We need a nut that preloads the bearings of a ball screw and then stays put. The screw has an M12 x 1 thread there; the shaft in front of it is 10 mm, and a coupling hub will sit on that, leaving 6.5 mm for the nut.

It bears on a ground steel ring, 17 outside, and is tightened to 10 N m. The only way in is along the axis, through a bore of 32, so a standard tool has to fit in there. Once it is tight, the space is open from above.

The screw pushes and pulls with up to 1,020 N, reversing all day, and the nut must neither lift nor creep loose. It should be possible to undo it for new bearings without hurting the thread. 500 a year.

A hexagon of 18 across flats takes an ordinary socket, and 20.8 over the corners leaves room for the socket's wall in the 32 bore. A slotted ring nut would need a special spanner.

It is 6 thick, six turns of thread, and leaves 0.5 to the coupling. At 10 N m it clamps with about 10/(0.2 × 0.012) = 4.2 kN, four times the peak load, so it never lifts.

Against creeping, one flat has a cross hole for an M3 set screw with a brass tip. It is tightened from above and doesn't mark the thread.

The nut is turned from hexagon bar in free-cutting steel and blackened. Bearing face and thread are cut in one chucking, because a face out of square would bend the screw. Both ends are chamfered at 30 degrees to a 17.5 face.

CAD program (CadQuery, mm):

```python
"""Locknut. M12 x 1, for a standard socket that goes in along the axis through the bore of 32; it bears with its face at z = LOCKNUT_T."""

import math
import cadquery as cq

FIXED_BEARING = (12, 28, 8, 17.1)  # 7001
JOURNAL_D = FIXED_BEARING[0]
LOCKNUT_AF = 18
LOCKNUT_T = 6
LOCKNUT_FACE_D, LOCKNUT_CHAMFER = 17.5, 30


def turned(points):
    """A round piece about z, from (diameter, z)."""
    return (
        cq.Workplane("XZ")
        .polyline([(d / 2, z) for d, z in points])
        .close()
        .revolve(360, (0, 0), (0, 1))
    )


corners = LOCKNUT_AF / math.cos(math.radians(30))
drop = (corners + 1 - LOCKNUT_FACE_D) / 2 * math.tan(math.radians(LOCKNUT_CHAMFER))
nut = (
    cq.Workplane("XY")
    .polygon(6, corners)
    .extrude(LOCKNUT_T)
    .intersect(turned([(0, 0), (LOCKNUT_FACE_D, 0), (corners + 1, drop), (corners + 1, LOCKNUT_T - drop), (LOCKNUT_FACE_D, LOCKNUT_T), (0, LOCKNUT_T)]))
    .cut(cq.Workplane("XY").circle(JOURNAL_D / 2).extrude(LOCKNUT_T))
    .cut(cq.Workplane("XZ", origin=(0, 0, LOCKNUT_T / 2)).circle(3 / 2).extrude(LOCKNUT_AF))
)

result = nut
```
